Behind the circuit board of a robot joint, a carrier holds an encoder reader and the rubber bushing that grips the wires on the joint's axis. Measured from that axis, it rests on six M4 posts on a 129 mm circle at 30°, 90°, 150°, 210°, 270° and 330°; the reader hangs from two M2.5 screws at x = -33, y = ±8.5 mm, sends its lead up at x = -36, y = 0, and reads a magnetic disc 4.4 mm below the carrier, the bushing's neck is 9 mm, a 12 by 14 mm solenoid stands up at radius 51.5 and 240°, and the board's sockets lie beyond x = 38, within 27 mm either side. Plugs up to 13 mm across must pass without being cut off their wires, loads are the few newtons of wires that twist, and 6,000 are needed a year.

The loads are small, so this can be a flat sheet. A steel one, 4.4 mm from a magnetic disc, could disturb the reading, so it is aluminium 5052, 1.5 mm thick. At 6,000 a year it is blanked with its holes, and tumbling rounds the edges that wires touch.

The bushing's 9 mm hole opens into a 14 mm hole beside it. The plugs pass through the large one, then the wires move across and the bushing goes in. The neck between the holes is 7.4 mm wide, so the bushing can't slip back.

The outline follows what stands around it. One side is cut back to x = 38 mm and leaves the sockets open for plugging. A notch 17 mm wide clears the solenoid's sides by 1.5 mm and its corners by 1.3 mm, and a 10 mm notch lets the reader's lead come up. Ears reach out to the posts, whose holes are 4.2 mm.

The part in CadQuery (millimetres):

```python
"""Large rear plate."""

from math import cos, radians, sin
import cadquery as cq

post_r = 64.5
post_m = 4
cap_posts = (30, 90, 150, 210, 270, 330)  # angle
stator_r = 47.5
brake_at = 240
reader_at = 180
plugs_x = 46  # the row of sockets
disc_r = 28
SOLENOID = (12, 14, 18)
READER_SCREWS = 17
REAR_T = 1.5
BUSHING_HOLE = 9
SCOOP_W = 54
PLUG_HOLE = 14
PLUG_HOLE_X = -8.5
CLEAR = {2.5: 2.9}

brake_r = stator_r + 4
edge, scoop, half = post_r + 4.4, plugs_x - 8, SCOOP_W / 2
reach = post_r * cos(radians(cap_posts[0])) + 3


def turned(angle, *points):
    """Points (x, y), turned about the origin."""
    c, s = cos(radians(angle)), sin(radians(angle))
    return [(x * c - y * s, x * s + y * c) for x, y in points]


def notch(angle, inner, width):
    return angle, turned(angle, (edge - 4, -width / 2), (inner, -width / 2), (inner, width / 2), (edge - 4, width / 2))


# a scoop over the sockets, notches for the reader's lead and the solenoid, and an ear at each post
ears = [(angle, turned(angle, (edge, -5), (edge, 5))) for angle in cap_posts]
around = sorted([*ears, notch(reader_at, disc_r + 5.5, 10), notch(brake_at, brake_r - SOLENOID[0] / 2 - 1.5, SOLENOID[1] + 3)])
corners = [(scoop, -half), (scoop, half), (reach, half), *(p for _, points in around for p in points), (reach, -half)]

plate = (
    cq.Workplane("XY")
    .polyline(corners)
    .close()
    .extrude(REAR_T)
    .edges("|Z")
    .filter(lambda e: abs(e.Center().x - scoop) > 0.01)
    .fillet(2)
    .edges("|Z")
    .filter(lambda e: abs(e.Center().x - scoop) < 0.01)
    .fillet(3)
)

# The bushing's seat opens into a larger hole, which passes the plugs.
result = (
    plate.faces(">Z")
    .workplane(origin=(0, 0, 0))
    .hole(BUSHING_HOLE)
    .polarArray(post_r, cap_posts[0], 360, len(cap_posts))
    .hole(post_m + 0.2)
    .pushPoints(turned(reader_at, (disc_r + 5, READER_SCREWS / 2), (disc_r + 5, -READER_SCREWS / 2)))
    .hole(CLEAR[2.5])
    .pushPoints([(PLUG_HOLE_X, 0)])
    .hole(PLUG_HOLE)
)
```
